Where the cable leaves the plastic housing of an instrument, splashes must stay out (IP44). This part closes the gap between cable and wall.

Interfaces, from the outer face of the wall:
- Round hole, 9 mm, in a wall 1.5 mm thick.
- Flat seat round the hole, 12.5 mm across.
- Cable jacket, 5.8 mm, passing through the middle of the hole.
- Free depth behind the wall: 3 mm. Free length outside: 10 mm.

A clamp inside the housing takes all pull and twist. The part has to stay in the hole by itself while the cable is pushed through, and go in by hand from outside, without glue. It works at 0 to 60 °C. 2,000 a year.

Rubber can seal on hole and jacket at once and fold through the hole, so one compression-moulded NBR piece does the job without glue.

The seal is the neck. It is 9.4 mm outside with a 5.4 mm bore, so 2.0 mm of rubber. Between hole and jacket there is (9 − 5.8)/2 = 1.6 mm, which squeezes it by 20%.

Behind the wall, a barb 11 mm across holds the boot in. It tapers to 8.2 mm over 2 mm, so its tip enters the hole freely, and it folds through while the bore is still empty. The cable then fills the bore and keeps it from folding back.

The head, 11.5 mm across and 4.5 mm long, lies on the flat seat. Its bore opens to the jacket's 5.8 mm, so only the neck and barb drag on the cable. The mould parts under the head, and the barb strips out once the core pin is drawn.

The model, in build123d:

```python
"""Entry boot."""

from build123d import *

EDGE = 0.2  # the barb's tip clears the hole by twice this all round
ENTRY_D = 9
ENTRY_WALL = 1.5
CABLE_D, BOOT_D, BOOT_PROUD = 5.8, 11.5, 4.5
BOOT_NECK_D, BOOT_BORE_D, BOOT_BARB_D, BOOT_BARB = 9.4, 5.4, 11, 2  # the neck is squeezed by 20% between hole and jacket
UP = (Align.CENTER, Align.CENTER, Align.MIN)
DOWN = (Align.CENTER, Align.CENTER, Align.MAX)

with BuildPart() as boot:
    Cylinder(BOOT_D / 2, BOOT_PROUD, align=UP)
    fillet(boot.edges().sort_by(Axis.Z)[-1], 0.7)
    Cylinder(BOOT_NECK_D / 2, ENTRY_WALL, align=DOWN)
    with Locations((0, 0, -ENTRY_WALL)):  # folds through the hole while the bore is empty
        Cone(ENTRY_D / 2 - 2 * EDGE, BOOT_BARB_D / 2, BOOT_BARB, align=DOWN)
    Hole(BOOT_BORE_D / 2)
    Cylinder(CABLE_D / 2, BOOT_PROUD, align=UP, mode=Mode.SUBTRACT)

result = boot.part
```
